- Needed: 5,000 a year, to close the underside of a small outdoor servo and take heat from its circuit board.
- Datum: joint face with the case, centred, z up into the case. Case outline 40.5 x 20.5; room below the joint 3.5 mm.
- Case mouth: slot 38.3 x 17.1 with round ends. A 1 mm cord O-ring, 28 mm bore, must seal in it.
- At the +x end the lead's rubber grommet fills a notch in the mouth's wall, 6 mm wide and open at the joint. The O-ring seals against it there. It stands 0.6 mm proud of the joint until the cover squeezes it in.
- The board's underside is at z 1.9. Its top lies against a ledge in the case at z 2.7, which takes the soft pad's push. Nothing else of the cover may load it: the -x end has no ledge behind it, and there its solder joints would carry the force.
- Power stage centred at x 3. A soft pad, 8 x 12 x 1, is to be squeezed to 0.8 against it.
- Towards both ends keep 3 mm free under the board for parts and joints.
- Four ISO 7046 M2 screws at 35.6 x 15.6, heads flush or below.
- A 1.5 mm dowel at (14.9, 8.9) stands 2 mm down from the case, to prevent fitting the wrong way round.

The cover is a heat path as well as a lid, so it is 6061-T6, milled and anodised.

- The plate is 2.7 mm thick. That leaves 1.55 mm of metal under the 90 degree countersinks, and 0.55 mm under the dowel's blind hole.
- A spigot enters the mouth with 0.04 mm of play a side. Its groove leaves a 0.75 mm gap for the 1 mm cord, so the ring is squeezed sideways and the screws needn't compress it.
- The spigot's rim stops 0.15 mm short of the board. From below, only the soft pad touches the board.
- A pedestal from x -2 to 8 carries the pad in a shallow pocket, 8.4 x 12.4, which keeps it in place and sets the 0.8 mm gap.
- On both sides of it, wells go down to a 1.2 mm floor. That gives parts and solder joints 3.4 mm under the board. The wells' inner corners have R2.1, so a normal end mill cuts them.

The model, in CadQuery:

```python
"""Bottom cover. Heights count from its underside, so the brief's joint face is at z = 2.7 here."""

import cadquery as cq

A_X = -10.6  # centre of the mouth's round end at -x; the other end mirrors it
CASE_L, CASE_W, CASE_CORNER = 40.5, 20.5, 1
COVER_H = 2.7
EDGE = 0.1  # broken edges
SCREW_X, SCREW_Y = 17.8, 7.8
CORNERS = [(sx * SCREW_X, sy * SCREW_Y) for sx, sy in ((-1, -1), (1, -1), (1, 1), (-1, 1))]
M2 = 2
M2_CLEAR = 2.2
ROOM_R = 8.55  # round ends of the case mouth
LEDGE_Z = 5.4  # the control board lies against it
PILOT_PLAY, RIM_R = 0.04, 7.1
GLAND_Z, GLAND_H, GLAND_DEPTH = 2.8, 1.3, 0.75  # groove in the cover's spigot; the seal is squeezed by 23 % and fills 78 % of it
KEY_AT = (14.9, 8.9)
KEY_HOLE_D, KEY_HOLE_L = 1.65, 2.15  # in the cover
COVER_FLOOR = 1.2
PEDESTAL_X0, PEDESTAL_X1, PEDESTAL_Z, WELL_R = -2, 8, 4.1, 2.1
HEAT_PAD_L = 8
HEAT_PAD_W = 12
HEAT_PAD_Z = 3.8
HEAT_PAD_PLAY = 0.4
HEAT_PAD_X = (PEDESTAL_X0 + PEDESTAL_X1) / 2
CONTROL_T, BOARD_PLAY = 0.8, 0.15
CONTROL_Z = LEDGE_Z - CONTROL_T
RIM_Z = CONTROL_Z - BOARD_PLAY  # the cover's rim stands clear of the board, which the thermal pad holds against its ledge
SINK = 0.05  # countersunk heads lie this far under the face
HEAD_H, SINK_D = 1.2, 4  # height of an ISO 7046 M2 head with its rim, and the countersink that takes it
SINK_RIM = SINK + HEAD_H - (SINK_D - M2) / 2  # the countersink's cone starts this far under the face


def slot(z0, z1, r):
    return cq.Workplane("XY", origin=(0, 0, z0)).slot2D(2 * (r - A_X), 2 * r).extrude(z1 - z0)


cover = (
    cq.Workplane("XY")
    .rect(CASE_L, CASE_W)
    .extrude(COVER_H)
    .edges("|Z")
    .chamfer(CASE_CORNER)
    .faces("|Z")
    .edges()
    .chamfer(EDGE)
    .union(slot(COVER_H, RIM_Z, ROOM_R - PILOT_PLAY))
    .faces(">Z")
    .edges()
    .chamfer(EDGE)
)
gland_r = ROOM_R - GLAND_DEPTH
gland = (
    cq.Workplane("XY", origin=(0, 0, GLAND_Z))
    .rect(CASE_L, CASE_W)
    .extrude(GLAND_H)
    .cut(slot(GLAND_Z, GLAND_Z + GLAND_H, gland_r))
)
cover = cover.cut(gland).cut(slot(PEDESTAL_Z, RIM_Z, RIM_R))

# Wells for the board's logic and the solder joints, on both sides of the heat pedestal
pedestal = (
    cq.Workplane("XY", origin=(HEAT_PAD_X, 0, COVER_FLOOR))
    .rect(PEDESTAL_X1 - PEDESTAL_X0, CASE_W)
    .extrude(PEDESTAL_Z - COVER_FLOOR)
)
wells = (
    slot(COVER_FLOOR, PEDESTAL_Z, RIM_R)
    .cut(pedestal)
    .edges("|Z")
    .filter(lambda e: PEDESTAL_X0 - EDGE < e.Center().x < PEDESTAL_X1 + EDGE)
    .fillet(WELL_R)
)
heat_pad = (
    cq.Workplane("XY", origin=(HEAT_PAD_X, 0, HEAT_PAD_Z))
    .rect(HEAT_PAD_L + HEAT_PAD_PLAY, HEAT_PAD_W + HEAT_PAD_PLAY)
    .extrude(PEDESTAL_Z - HEAT_PAD_Z)
    .edges("|Z")
    .fillet(WELL_R)
)
cover = cover.cut(wells).cut(heat_pad)
cover = (
    cover.faces("<Z")
    .workplane(origin=(0, 0, 0))
    .pushPoints(CORNERS)
    .circle(SINK_D / 2)
    .cutBlind(-SINK_RIM)
    .faces("<Z")
    .workplane(offset=-SINK_RIM, origin=(0, 0, 0))
    .pushPoints(CORNERS)
    .cskHole(M2_CLEAR, SINK_D, 90)
)
key_hole = cq.Workplane("XY", origin=(*KEY_AT, COVER_H)).circle(KEY_HOLE_D / 2).extrude(-KEY_HOLE_L)

result = cover.cut(key_hole)
```
